- Closes the top of a hollow side housing on a kitchen hood, and gives the housing's removable outer cover something to screw to along its upper edge.
- Measure from the housing's front face, its top edge and the outward face of its inner sheet.
- The housing is 1,270 mm from front to back over its 1.2 mm end flanges. These are bent from the inner sheet at a 1.2 mm inside radius. Against the cover they carry 22 mm wide return lips, which start 22.3 mm below the top edge; above that only their bends remain, 2.5 mm wide from each end.
- The cover's inner face lies 114.6 mm outboard. Seven No. 8 sheet screws go through it, 12 mm below the top, evenly spaced from 38 to 1,232 mm.
- Wires and a conduit pass below; keep within 40 mm of the top.
- It is fixed bodywork with no working load, but sees grease and caustic cleaner.
- 300 a year.

A channel with its web on top does both jobs. The web closes the housing, the inner 22 mm flange lies against the inner sheet for welding, and the outer one backs the cover and ends just above the housing's return lips. It is 1.2 mm stainless 304, laser cut, folded twice, and passivated after welding.

Over its flanges the channel is 114.6 mm wide, so it fills the space between sheet and cover. Seven 3.3 mm pilot holes in the outer flange take the screws.

The ends need care because the housing's corners are rounded inside. The flanges stop 2.7 mm from each end of the housing, clear of those bends. The web runs on to 1.5 mm from each end, which leaves 0.3 mm to the end flanges. The web has no holes. Nothing needs to pass through it, and even one 16 mm hole would leave the housing open above the wires, where cleaner could run in.

The model, in CadQuery:

```python
"""Right housing top.

x runs outward from the hood's middle, y back from the housing's front face, and z up from the floor.
The inner sheet's outward face is at x = 611.2, and the housing's top edge at z = 2616.
"""

import cadquery as cq

T = 1.2
LIP = 22  # height of the channel's flanges
SCREW_EDGE = 12
PILOT = 3.3
FIT = 0.3  # clearance at each end
HALF, DEPTH, TOP = 727, 1270, 2616
SKIN = HALF - T  # under the covers
INNER = 610  # half the width between the side housings


def row(first, last, count):
    return [first + (last - first) * k / (count - 1) for k in range(count)]


def block(x0, y0, z0, x1, y1, z1):
    return cq.Workplane("XY", origin=(x0, y0, z0)).box(x1 - x0, y1 - y0, z1 - z0, centered=False)


HOOD_COVER_SCREWS = [(y, TOP - SCREW_EDGE) for y in row(38, DEPTH - 38, 7)]

# A channel that closes the housing at the top; its lip takes the cover's screws.
left = INNER + T
ends = 2 * T + FIT
outside = block(left, ends, TOP - LIP, SKIN, DEPTH - ends, TOP).edges("|Y and >Z").fillet(2 * T)
inside = block(left + T, ends, TOP - LIP, SKIN - T, DEPTH - ends, TOP - T).edges("|Y and >Z").fillet(T)
web = block(left + 2 * T, T + FIT, TOP - T, SKIN - 2 * T, DEPTH - T - FIT, TOP)
top = outside.cut(inside).union(web)

screw_holes = (
    cq.Workplane("YZ", origin=(HALF, 0, 0))
    .pushPoints(HOOD_COVER_SCREWS)
    .circle(PILOT / 2)
    .extrude(-3)
)

result = top.cut(screw_holes)
```
